Shielding gas has to arrive at the weld as a calm sleeve round the wire. The nozzle forms that sleeve, closest of all parts to the arc.

From the insulator's shoulder, forward, in mm:

- The shoulder is 27 across. Ahead of it is a male M22 × 1.5 thread, 20 long.
- The tip holder, 13 across, reaches 38, and gas leaves it sideways at 24.
- The contact tip is 8 across, narrows to 6 from 70 on, and ends at 76. It is live and must end 2 inside the mouth.
- At least 3 of clear space is needed between tip and nozzle.
- The mouth has to enter fillet corners, so it should be under 22 across outside.
- Spatter must come off easily. The nozzle is unscrewed by hand for cleaning.

Volume: 500 a year.

Next to the arc, heat must spread quickly, or the mouth melts. I turn the nozzle from copper and chrome plate it, because spatter sticks less to chrome.

It is 78 mm long, which puts the mouth 2 mm beyond the tip. The M22 × 1.5 thread starts ahead of a 22.4 mm relief, so the end face closes on the insulator's shoulder. The outside stays 27 mm there, level with it.

The 20.5 mm bore gives the gas room to settle where it leaves the holder. It then tapers to 16 mm and runs straight for the last 24 mm, which steadies the flow. That leaves 4 mm round the 8 mm tip.

Outside, a taper begins 38 mm from the shoulder and ends at 19 mm, so the mouth gets into corners. Its rim is 1.5 mm thick, and the wall grows to nearly 4 mm behind it to carry heat away.

CAD program (CadQuery, mm):

```python
"""Gas nozzle. Z runs forward to the mouth; the insulator's shoulder, on which the end face closes, lies at z = 24."""

import cadquery as cq

od = 27
start = 24
outer_thread = 22
thread_end = 44
end = 102

outside = [(od / 2, start), (od / 2, 62), (9.5, end)]
bore = [(11.2, start), (11.2, start + 3), (10.25, start + 4), (10.25, 58), (8, 78), (8, end)]

piece = (
    cq.Workplane("XZ")
    .polyline(outside + bore[::-1])
    .close()
    .revolve(360, (0, 0, 0), (0, 1, 0))
)

thread = (
    cq.Workplane("XY", origin=(0, 0, start))
    .circle(outer_thread / 2)
    .extrude(thread_end - start + 3)
)

result = piece.cut(thread)
```
